The carrier clamp uses two small air slides: one lifts, and the second rides on it and reaches forward. I need the piece that joins them, 30 a year.

Datum: the lift slide's vertical table face, and the height of the reach slide's horizontal base. The table is 40 mm wide, with four M3 threads 6.5 mm deep at ±12 mm across, 20 and 34 mm below that base. The reach slide's body is 50 x 40 mm. Its rear end is 8 mm in front of the table face, and its underside has two M4 threads 9 mm deep on the centreline, 10 and 40 mm from that end.

The claw pulls down with 38 N, up to 66 mm in front of the table face. Everything on the lift slide travels 20 mm at 100 mm/s, so keep it light and no wider than the slides. Clean room.

One face is vertical and one horizontal, so the piece is an angle: a top 58 mm long under the reach slide and a leg 42 mm deep on the lift table, both 40 mm wide like the slides.

6 mm is thick enough. The claw pulls 63 mm from the middle of the leg, so 38 N gives 2.4 N m. Less two screw holes, the 40 x 6 mm section has a modulus of 199 mm³, and the stress is 12 MPa. In 6061 that leaves a wide margin, and aluminium keeps the moving mass low.

I mill it from solid. A folded angle would need a large bend radius at this thickness and would not hold the two faces as square, and the claw's alignment hangs on that. The inside corner keeps the cutter's 3 mm radius.

Four 3.4 mm and two 4.5 mm clearance holes match the slides' own threads. The reach slide's screws go in from below.

CAD program (CadQuery, mm):

```python
"""Clamp carrier. x runs forward from the reach slide's rear end, so the lift slide's table face is at x = -8; z = 0 is the reach slide's base."""

import cadquery as cq

BOTH = (-1, 1)

CLEAR = {2.5: 2.9, 3: 3.4, 4: 4.5, 5: 5.5, 6: 6.6, 8: 9}
ROOT_R = 3.048
REACH = 10
SLIDE_BASE = 40
SLIDE_HALF = 20
SLIDE_H = 24
TABLE_HOLES = [(x, s * 12) for x in (28, 42) for s in BOTH]
CARRIER_WALL = 6
CARRIER_LEG = 42
LIFT_AT = (0, 109, -138)
REACH_AT = (0, 77, -76)
REACH_SCREWS = [(x, 0) for x in (10, SLIDE_BASE + REACH - 10)]
CARRIER_SCREWS = [(y, x + LIFT_AT[2] - REACH_AT[2]) for x, y in TABLE_HOLES]

back, front = REACH_AT[1] - LIFT_AT[1] + SLIDE_H, SLIDE_BASE + REACH

part = (
    cq.Workplane("XZ")
    .polyline([
        (back, 0), (back, -CARRIER_LEG), (back + CARRIER_WALL, -CARRIER_LEG),
        (back + CARRIER_WALL, -CARRIER_WALL), (front, -CARRIER_WALL), (front, 0),
    ])
    .close()
    .extrude(SLIDE_HALF, both=True)
    .edges(cq.selectors.NearestToPointSelector((back + CARRIER_WALL, 0, -CARRIER_WALL)))
    .fillet(ROOT_R)
)

part = (
    part.copyWorkplane(cq.Workplane("YZ", origin=(back, 0, 0)))
    .pushPoints(CARRIER_SCREWS)
    .circle(CLEAR[3] / 2)
    .cutBlind(CARRIER_WALL)
)
part = (
    part.copyWorkplane(cq.Workplane("XY"))
    .pushPoints(REACH_SCREWS)
    .circle(CLEAR[4] / 2)
    .cutBlind(-CARRIER_WALL)
)

result = part
```
